The fastest compound gear of a small servo: the motor's pinion drives it, and it drives the next wheel. All heights start at its underside.

- Turns on a fixed 1.5 mm steel pin at up to 3,300 rpm.
- Motor pinion, nylon: 13 teeth, module 0.25, 20°, shift +0.35, centre distance 9.0, height −0.2 to 1.2. Reduction 59:13.
- Next wheel, glass-filled PBT: 49 teeth, module 0.3, shift −0.35, centre distance 9.0, height 1.3 to 3.1. Reduction 49:11.
- Torque at most 0.018 N m.
- Thrust faces at −0.08 and 3.40.
- It lies in a recess 15.4 mm in diameter and is dropped in from above.
- Grease only at assembly.
- Yearly need: 100,000.

Speed matters more than strength here. The small teeth see 0.018 N m / 1.65 mm = 11 N, so unfilled acetal will do. It slides well on steel and differs from both mating plastics.

The ratios fix the teeth: a 59-tooth wheel of module 0.25 and an 11-tooth pinion of module 0.3. The wheel is 15.1 mm across and 1.0 mm thick. That leaves 0.3 mm to the next wheel, which overlaps it. The pinion is shifted by +0.35 to keep its few teeth thick at the root, and all roots are fully rounded.

Overall height is 3.32 mm, 0.08 short of the upper thrust face. The bore is 1.53 mm, with a lead-in at both ends so the gear drops easily onto its pin.

It is injection moulded with all the teeth in one mould half, which keeps the two gears concentric. The gate lies in a 0.25 mm dimple under the web, so its stub cannot touch the floor.

The model, in build123d:

```python
"""First gear."""

import math
from collections import namedtuple
from build123d import *

DECK_Z = 21.5
LEAD_IN = 0.3
Stage = namedtuple("Stage", "pinion wheel module face shift addendum depth")
STAGES = [Stage(13, 59, 0.25, 1, 0.35, 1, 2.25), Stage(11, 49, 0.3, 1.8, 0.35, 1, 2.25),
          Stage(9, 36, 0.4, 3.4, 0.25, 0.9, 2), Stage(10, 30, 0.55, 5.4, 0.25, 0.9, 2)]
PRESSURE_ANGLE, BACKLASH, ROUND_ROOT = 20, 0.04, 0.45  # backlash of each mesh; height of the root's arc in modules
STACK_PLAY = 0.08
WHEEL_GAP = 0.3
RUNNING_PLAY = 0.03  # of the bore on its pin, from a core pin ground to size
FIRST_Z = DECK_Z + WHEEL_GAP
SECOND_Z = FIRST_Z + STAGES[0].face + WHEEL_GAP
OUTPUT_Z = SECOND_Z + STAGES[1].face + WHEEL_GAP
PIN_D = 1.5
PIN_LEAD_IN = 0.15
PIN_BORE = PIN_D + RUNNING_PLAY
GATE_R = 3.4
DIMPLE_D = 1.8
DIMPLE_H = 0.25


def level(z):
    return Plane.XY.offset(z)


def polar(radius, degrees):
    return radius * math.cos(math.radians(degrees)), radius * math.sin(math.radians(degrees))


def gear_outline(stage, teeth, shift, z, turn=0):
    """Involute teeth with fully rounded roots at height z, the first one `turn` degrees from +X."""
    pressure = math.radians(PRESSURE_ANGLE)
    base = stage.module * teeth / 2 * math.cos(pressure)
    tip = stage.module * (teeth / 2 + stage.addendum + shift)
    root = tip - stage.depth * stage.module
    foot = root + ROUND_ROOT * stage.module
    involute = lambda angle: math.tan(angle) - angle
    at_base = (math.pi / 2 + 2 * shift * math.tan(pressure) - BACKLASH / 2 / stage.module) / teeth + involute(pressure)
    half = lambda r: math.degrees(at_base - involute(math.acos(min(base / r, 1))))
    start = max(base, foot)
    radii = [start + (tip - start) * (k / 4) ** 1.5 for k in range(5)]
    with BuildSketch(level(z)) as outline:
        with BuildLine():
            for k in range(teeth):
                middle, pitch = turn + 360 * k / teeth, 360 / teeth
                for side in (-1, 1):
                    Spline([polar(r, middle + side * half(r)) for r in radii])
                    if foot < base:
                        Line(polar(foot, middle + side * half(base)), polar(base, middle + side * half(base)))
                ThreePointArc(polar(tip, middle - half(tip)), polar(tip, middle), polar(tip, middle + half(tip)))
                ThreePointArc(polar(foot, middle + half(start)), polar(root, middle + pitch / 2), polar(foot, middle + pitch - half(start)))
        make_face()
    return outline.sketch


def pinion_outline(stage, z, turn=0):
    return gear_outline(stage, stage.pinion, stage.shift, z, turn)


def wheel_outline(stage, z):
    return gear_outline(stage, stage.wheel, -stage.shift, z)


def turned(points, x=0, y=0):
    """A solid of revolution about the upright through (x, y), from (diameter, z) pairs."""
    with BuildPart() as solid:
        with BuildSketch(Plane.XZ.shift_origin((x, 0, 0)).offset(-y)):
            Polygon((0, points[0][1]), *[(d / 2, z) for d, z in points], (0, points[-1][1]), align=None)
        revolve(axis=Axis((x, y, 0), (0, 0, 1)))
    return solid.part


def socket(d, mouth_z, end_z, x=0, y=0, lead=LEAD_IN):
    """A hole with a lead-in at its mouth."""
    return turned([(d + 2 * lead, mouth_z), (d, mouth_z + math.copysign(lead, end_z - mouth_z)), (d, end_z)], x, y)


def dimple(radius):
    """The recess under a wheel that hides the stub of its gate."""
    return turned([(DIMPLE_D, 0), (DIMPLE_D - DIMPLE_H, DIMPLE_H)], radius)


# the wheel below, the pinion on top
face, top = STAGES[0].face, OUTPUT_Z - STACK_PLAY - FIRST_Z
with BuildPart() as gear:
    extrude(wheel_outline(STAGES[0], 0), face)
    extrude(pinion_outline(STAGES[1], face), top - face)
    add(dimple(GATE_R), mode=Mode.SUBTRACT)
    add(socket(PIN_BORE, top, 0, lead=0.1), mode=Mode.SUBTRACT)
    add(socket(PIN_BORE, 0, face, lead=PIN_LEAD_IN), mode=Mode.SUBTRACT)

result = gear.part
```
